Design the stiff inside of a figure's right hand. Soft silicone is moulded round it, and the fingers are silicone alone.

Datum: the wrist point; plus is toward the fingers.
- Wrist shaft: 8 mm steel, ending at −8 mm, with an M3 thread across it at −22 mm, reached from the thumb's side.
- The wrist's bearing unit ends at −30 mm.
- Palm: 48 mm wide and 35 mm thick at 2 mm, 69 by 27 at 42 mm, 71 by 22 at 64 mm, ending at 80 mm.
- At 64 mm the palm's middle lies 19 mm toward the little finger and about 6 mm toward the back of the hand.
- At least 5 mm of silicone all round the palm, which must not pull off.
- Wrist torque 0.7 N m peak; the hand carries nothing.
- 24 a year.

The palm curves and leans, and there is one right hand a figure, so the core is sintered in PA12 without a tool.

It is a blade that follows the palm's middle surface to 66 mm. Its thickness falls from 24 to 7 mm, which leaves about 6 to 7 mm of silicone over the flats. Its width grows from 30 mm at the wrist to 52 mm in the palm. Silicone does not bond to nylon, and that wider end only hinders it from slipping off toward the fingers: even where it closes round the 20 mm hub, it need stretch only from 63 to 111 mm round, and soft silicone stretches to several times its length. From a plain blade, a hard pull could draw the hand off. So three 8 mm holes go through the blade's flats, 16 mm apart across its middle at 50 mm, and the silicone joins through them. They leave 8 mm of nylon between them and about 6 mm at each edge. To come off, the silicone must shear at both ends of all three holes, over 6 × 50 = 300 mm². Even at 1 MPa, about a third of what a Shore 20 A silicone bears in tension, that takes about 300 N.

A 20 mm round hub reaches back to −29 mm, 1 mm short of the bearing unit. Its 8.2 mm bore takes 21 mm of the shaft. One M3 cap screw in a counterbore on the thumb's side holds both torque and pull. At 0.7 N m it presses on the nylon with about 117 N over 3 × 3.9 mm, or 10 MPa.

The part in CadQuery (millimetres):

```python
"""Hand core right. The origin is the wrist point; on the finished part the fingers point to -z (the brief's plus), the thumb to +y and the palm to -x."""

import math
import cadquery as cq

FOREARM = 150
HAND_DROOP = 0.3
HAND_CORE = [(-10, 15, 12), (4, 16, 11.5), (20, 20, 9.5), (36, 24, 7.5), (52, 26, 6), (66, 25, 3.5)]  # from the wrist, half width, half thickness
WRIST_PRESS = 0.007
RING_SLIP = 0.005
WRIST_AT = 84
WRIST_SHAFT = [(7.2, 6.5, 11.5), (10.4, 11.5, 13), (8 + WRIST_PRESS, 13, 18), (8 - RING_SLIP, 19, 58)]
HUB_TOP = 29
CROSS_SCREW_Z = 22
HAND_LOCKS = 50, (-16, 0, 16), 8  # holes through the blade, in which the silicone locks: from the wrist, across, diameter


def sin(degrees):
    return math.sin(math.radians(degrees))


def cos(degrees):
    return math.cos(math.radians(degrees))


def ramp(v, start, end):
    t = min(max((v - start) / (end - start), 0), 1)
    return t * t * (3 - 2 * t)


def closed_curve(points):
    return cq.Edge.makeSpline(points, periodic=True, parameters=list(range(len(points) + 1)))


def lofted(rings):
    """A smooth solid through closed rings of points."""
    return cq.Solid.makeLoft([cq.Wire.assembleEdges([closed_curve(ring)]) for ring in rings])


def hand_middle(s):
    """The middle of the hand at a distance from the wrist."""
    curl = 6 * ramp(s, 0, 70) - 0.0072 * max(s - 58, 0) ** 2
    return cq.Vector(curl, HAND_DROOP * s * ramp(s, -10, 50), -s)


def make_hand_core_left():
    """The hub on the wrist shaft and the blade that stiffens the palm; the fingers are silicone alone."""
    blade = lofted([[hand_middle(s) + cq.Vector(thick * cos(a), wide * sin(a), 0) for a in range(0, 360, 30)] for s, wide, thick in HAND_CORE])
    hub = cq.Workplane("XY", origin=(0, 0, 6)).circle(20 / 2).extrude(HUB_TOP - 6)

    bore_floor = FOREARM - WRIST_AT - WRIST_SHAFT[-1][2] - 1
    bore = cq.Workplane("XY", origin=(0, 0, bore_floor)).circle(8.2 / 2).extrude(40 - bore_floor)

    cross = cq.Workplane("XZ", origin=(0, -10, CROSS_SCREW_Z))
    screw = cross.circle(3.4 / 2).extrude(-10)
    head = cross.circle(6.2 / 2).extrude(-2)

    s, places, d = HAND_LOCKS
    locks = (
        cq.Workplane("YZ", origin=hand_middle(s).toTuple())
        .pushPoints([(across, 0) for across in places])
        .circle(d / 2)
        .extrude(10, both=True)
    )
    return cq.Workplane(obj=blade).union(hub).cut(bore).cut(screw).cut(head).cut(locks)


result = make_hand_core_left().mirror("XZ")
```
